We need 200 a year of a cross member that rests a wafer-frame box on its single rear port pin. Datum: centre of the port's pin pattern at the box's underside; x right, y back, z up; millimetres.

- Pin: 12 diameter at x 0, y 120. It needs a 90 degree groove along y, apex at z 14.
- Pin load: 38 N, with the box held at its two sides.
- The port's deck normally lies 0.5 below the box, so sag must stay well under that.
- Wall housings: bottoms at x ±187.5, y 60 to 140; a groove 2 wide at z 13 reaches x ±189.5.
- M4 wall screws at y 69 and 131, z 8.5, enter 6.4.
- The floor sheet rests on z 19, with M3 screws at x ±60, y 133.
- It is rinsed in water and dried.

The load sits at mid-span, as far from the walls as it can be, so stiffness decides the section. An 80 x 4 web alone, on free supports, would sag 38 x 375³ / (48 x 70,000 x 427) = 1.4 mm and touch the deck. A rib 14 wide and 12.5 deep along the rear edge raises the second moment to about 10,400 mm⁴, and the sag stays below 0.1, even with the V groove cutting the rib at mid-span.

I mill it from 25 mm 6061-T6 plate. Two bays, open to the front, leave the web, the rib, a 40 mm centre pad and two end feet. Their inner corners have a 7 mm radius.

The V groove runs through the pad from front to back, so it is cut in one pass and drains. The rib also gives depth for the floor's blind M3 threads. Its underside stands 2.5 above the datum. Tongues 1.5 long enter the walls' grooves and set the height.

The model, in FreeCAD:

```python
"""Rear base."""

import FreeCAD as App
import Part
from FreeCAD import Vector

DEPTH = 386
RAIL_SPAN = 371
FLOOR_Z = 19
GROOVE_W = 2
BASE_GROOVE_Z = 13
FLOOR_REAR_SCREWS = [(x, 133) for x in (-60, 60)]
BASE_SCREW_Z = 8.5
REAR_SCREWS = [(y, BASE_SCREW_Z) for y in (69, 131)]
M3 = {"tap": 3, "tap_depth": 6, "d": 2.5, "depth": 8}
M4 = {"tap": 4, "tap_depth": 11, "d": 3.3, "depth": 14}
SHORT_M4 = {**M4, "tap_depth": 7.5, "depth": 9.5}  # blind in the base's feet
POCKET_R = 7
BASE_Z, WEB_Z, RIB_Z, VEE_Z = 0.5, 15, 2.5, 14
FOOT_X = 176
REAR_PAD_X = 20
REAR_BASE_Y = (60, 140)
RIB_W = 14
HOUSING, TONGUE_L, BASE_FIT = 2, 1.5, 0.1  # each end is let into its side plate, with a tongue in the groove
BASE_SPAN = RAIL_SPAN + 2 * HOUSING


def tapped_hole(size, mouth, direction):
    """What a blind tapped hole takes away, from its mouth inwards."""
    thread = Part.makeCylinder(size["tap"] / 2, size["tap_depth"], mouth, direction)
    drill = Part.makeCylinder(size["d"] / 2, size["depth"], mouth, direction)
    return thread.fuse(drill)


def base_bar(span, end_screws, floor_screws):
    """The bar before its bays and V groove: a tongue and two threads at each end, and threads for the floor."""
    front, back = span
    bar = Part.makeBox(BASE_SPAN, back - front, FLOOR_Z - BASE_Z, Vector(-BASE_SPAN / 2, front, BASE_Z))
    tongue_t = GROOVE_W - BASE_FIT
    tongue = Part.makeBox(BASE_SPAN + 2 * TONGUE_L, back - front, tongue_t,
                          Vector(-BASE_SPAN / 2 - TONGUE_L, front, BASE_GROOVE_Z - tongue_t / 2))
    holes = [tapped_hole(SHORT_M4, Vector(s * BASE_SPAN / 2, y, z), Vector(-s, 0, 0))
             for s in (-1, 1) for y, z in end_screws]
    holes += [tapped_hole(M3, Vector(x, y, FLOOR_Z), Vector(0, 0, -1)) for x, y in floor_screws]
    return bar.fuse(tongue).removeSplitter().cut(holes)


def vee():
    """A V groove from the datum out along y."""
    profile = Part.makePolygon([Vector(-VEE_Z, 0, 0), Vector(VEE_Z, 0, 0), Vector(0, 0, VEE_Z), Vector(-VEE_Z, 0, 0)])
    return Part.Face(profile).extrude(Vector(0, FOOT_X, 0))


def rear_bays():
    """Two pockets, open to the front, which leave a pad, two feet and a rib."""
    front, back = REAR_BASE_Y[0] - 2 * POCKET_R, REAR_BASE_Y[1] - RIB_W
    bays = []
    for left in (-FOOT_X, REAR_PAD_X):
        bay = Part.makeBox(FOOT_X - REAR_PAD_X, back - front, WEB_Z, Vector(left, front, 0))
        corners = [e for e in bay.Edges
                   if abs(e.CenterOfMass.y - back) < 0.001 and abs(e.CenterOfMass.z - WEB_Z / 2) < 0.001]
        bays.append(bay.makeFillet(POCKET_R, corners))
    return bays


base = base_bar(REAR_BASE_Y, REAR_SCREWS, FLOOR_REAR_SCREWS)
for bay in rear_bays():
    base = base.cut(bay)
for left in (-FOOT_X, REAR_PAD_X):
    base = base.cut(Part.makeBox(FOOT_X - REAR_PAD_X, DEPTH, RIB_Z, Vector(left, -DEPTH / 2, 0)))
base = base.cut(vee())

result = base.removeSplitter()
Part.show(result)
```
